Under a tripod's column the user hangs a pack to steady it in wind. The same part, taken off with its cap, must also serve as the key for the leg hinges.

Datum: the cap's upper flange face, on the column's axis.
- The cap has a 4.2 mm square hole, centred 4 mm off the axis, from -3 to +12 mm. A 1.5 mm cross pin passes at +10 mm, in the plane of both axes.
- Above the cap is a 15 mm bore, free for 30 mm.
- Below it, everything must stay inside a circle of 20.6 mm round the column's axis, and above -28 mm, where the floor can come.
- Pack loops are up to 7 mm thick; load 100 N.
- The hinge screws have 3.05 mm hexagon sockets, 1.9 mm deep, and need about 1 N m.
- Rain and mud.
- 2,000 a year.

A single bent bar does both jobs. I use 4 mm square 42CrMo4, because a square shank cannot turn in the cap.

The bar drops to -25 mm, crosses 12 mm between centres and turns up 6.5 mm. That leaves 8 mm inside for the loop. Starting 4 mm off the axis, the far side ends 10 mm beyond it, just inside the circle. Both bends have a 4 mm centreline radius.

With the loop at the far end of the flat, 8 mm from the shank's centre, bending is 800 / 10.7 = 75 MPa.

The top 8 mm is milled to a 2.95 mm hexagon, which clears the sockets and leaves room for the coat. At 1 N m it sees about 200 MPa in torsion, and hardening to 48 HRC keeps its corners sharp. A 1.6 mm cross hole takes the pin. The hook is then tumbled and coated.

The part in CadQuery (millimetres):

```python
"""Hook."""

import cadquery as cq

BOND = 0.1
KEY_PLAY = 0.05
KEY = 3
CAP_T = 3
ROLL_D = 1.5
ROLL_Z = 10
HOOK_W = 4
HOOK_OFF = 4
HOOK_DROP = 20
HOOK_SPAN = 12
HOOK_TIP = 6.5
HOOK_R = HOOK_W  # the tightest bend that the bar takes
HOOK_TOP, KEY_L = 22, 8  # the shank ends in a 3 mm hex key to ISO 2936, for the pivot screws

low = -CAP_T - HOOK_DROP
half = HOOK_W / 2
left, right = -HOOK_OFF, HOOK_SPAN - HOOK_OFF

hook = (
    cq.Workplane("XZ")
    .polyline([
        (left - half, HOOK_TOP - KEY_L),
        (left - half, low - half),
        (right + half, low - half),
        (right + half, low + HOOK_TIP),
        (right - half, low + HOOK_TIP),
        (right - half, low + half),
        (left + half, low + half),
        (left + half, HOOK_TOP - KEY_L),
    ])
    .close()
    .extrude(half, both=True)
    .edges("|Y").edges("<<Z[-2]").fillet(HOOK_R - half)  # inside of the bends
    .edges("|Y").edges("<Z").fillet(HOOK_R + half)  # outside of the bends
)

key = (
    cq.Workplane("XY", origin=(-HOOK_OFF, 0, HOOK_TOP))
    .transformed(rotate=(0, 0, 30))
    .polygon(6, KEY - KEY_PLAY, circumscribed=True)
    .extrude(-KEY_L)
)
roll = (
    cq.Workplane("YZ", origin=(-HOOK_OFF, 0, ROLL_Z))
    .circle((ROLL_D + BOND) / 2)
    .extrude(HOOK_W, both=True)
)

result = hook.union(key).cut(roll)
```
